A robot cleaner's dust bin needs a lid that also holds its filter down. Take z = 0 on the bin's rim and the clean-air chimney's axis as centre.

The bin reaches 66.5 mm ahead and 29.5 behind, and is 133 wide. Its walls are 1.2 mm; outer corners have radii of 7 in front and 25 at the rear. Windows 8 mm wide and 2.2 high pierce the rim at the middle of front and rear, upper edges at z = −1.2.

At z = −6 a ledge 1.4 mm wide and the chimney's top, 23.2 mm in radius, carry a 0.5 mm cloth under a 1.5 mm grid. Squeeze the cloth by 0.1 to 0.2 mm at both places. About 1 L/s of air rises through the cloth and must reach the chimney under the lid.

Above, the robot's cover leaves 1.5 mm. Behind the rim there is room for a tab 16 mm wide and 3.5 long.

Suction of 200 Pa pulls the lid down. It is opened by thumb at each emptying. Make 200,000 a year.

Sealing the filter sets the key height. Cloth and grid stand 2 mm above the ledge, with their top at z = −4. I bring the lid's rim down to −4.15, which squeezes the cloth by 0.15 mm.

Round the chimney a closed ring would press just as well, but it would shut off the air. Eight radial fins, each 1.1 mm thick, press there instead. They leave about 140 mm of the circumference open at 4.15 mm high, or 580 mm². Suction helps: 200 Pa on some 0.0125 m² adds 2.5 N of downward force.

The top plate is 1.2 mm thick, which fits the 1.5 mm under the cover, and covers the bin's full outline. The rim is 1.3 mm thick with 0.1 mm of play inside the bin.

Two barbs 7 mm wide and 0.45 mm deep snap into the windows. The front one is square and acts as the hinge; the rear one slopes at 45°, so it cams out when a thumb lifts the tab, 14 mm wide and 2.5 long. It is moulded in ABS, with a slide for each barb.

CAD program (CadQuery, mm):

```python
"""Bin lid. Its rim and a ring of fins squeeze the filter cloth onto the ledge and the chimney; suction presses it down further.

The brief's datum, on the bin's rim at the chimney's axis, lies here at x = -50, y = 0, z = 53; x points forward."""

import cadquery as cq

DRAFT = 1
PLAY = 0.2
FAN_X = -50
BIN_REAR = -79.5
BIN_FRONT = 16.5
BIN_Y = 66.5
BIN_CORNERS = (25, 7)
BIN_WALL = 1.2
FILTER_Z = 47
BIN_TOP_Z = 53
BIN_BARB, BIN_BARB_W, BIN_CATCH_Z, TAB_W, TAB_L = 0.45, 7, 51.8, 14, 2.5
CHIMNEY_R = 23.2
CLOTH_T = 0.5
CLOTH_SQUEEZE = 0.15
GRID_T = 1.5
GRID_FINS = 8
GRID_Z = FILTER_Z + CLOTH_T - CLOTH_SQUEEZE


def bin_outline(inset=0.0):
    """The outline of the bin's rim, moved in by inset."""
    return (
        cq.Sketch()
        .push([((BIN_FRONT + BIN_REAR) / 2, 0)])
        .rect(BIN_FRONT - BIN_REAR - 2 * inset, 2 * (BIN_Y - inset))
        .reset()
        .vertices("<X")
        .fillet(BIN_CORNERS[0] - inset)
        .reset()
        .vertices(">X")
        .fillet(BIN_CORNERS[1] - inset)
        .reset()
    )


t, grid_top = BIN_WALL, GRID_Z + GRID_T
depth = BIN_TOP_Z - grid_top

lid = (
    cq.Workplane("XY", origin=(0, 0, BIN_TOP_Z))
    .placeSketch(bin_outline())
    .extrude(t)
    .pushPoints([(BIN_REAR, 0)])
    .slot2D(TAB_W, 2 * TAB_L, 90)  # thumb tab
    .extrude(t)
)

rim = (
    cq.Workplane("XY", origin=(0, 0, BIN_TOP_Z))
    .placeSketch(bin_outline(t + PLAY / 2))
    .extrude(-depth, taper=DRAFT)
)
cavity = (
    cq.Workplane("XY", origin=(0, 0, grid_top))
    .placeSketch(bin_outline(2 * t + PLAY))
    .extrude(depth, taper=DRAFT)
)
lid = lid.union(rim.cut(cavity))

fins = (
    cq.Workplane("XY", origin=(FAN_X, 0, BIN_TOP_Z))
    .polarArray(CHIMNEY_R + 0.6, 180 / GRID_FINS, 360, GRID_FINS)
    .rect(3.6, 1.1)
    .extrude(-depth, taper=DRAFT)
)
lid = lid.union(fins)

# a square hook at the front, and at the rear a barb that cams out under the thumb
for s, wall, ramp in (1, BIN_FRONT - t, 0), (-1, BIN_REAR + t, 1):
    crest_z = BIN_CATCH_Z - ramp * BIN_BARB
    barb = [(-0.3, BIN_CATCH_Z - 2.2), (BIN_BARB, crest_z - 0.5), (BIN_BARB, crest_z), (-0.3, BIN_CATCH_Z + ramp * 0.3)]
    lid = lid.union(
        cq.Workplane("XZ")
        .polyline([(wall + s * x, z) for x, z in barb])
        .close()
        .extrude(BIN_BARB_W / 2, both=True)
    )

result = lid
```
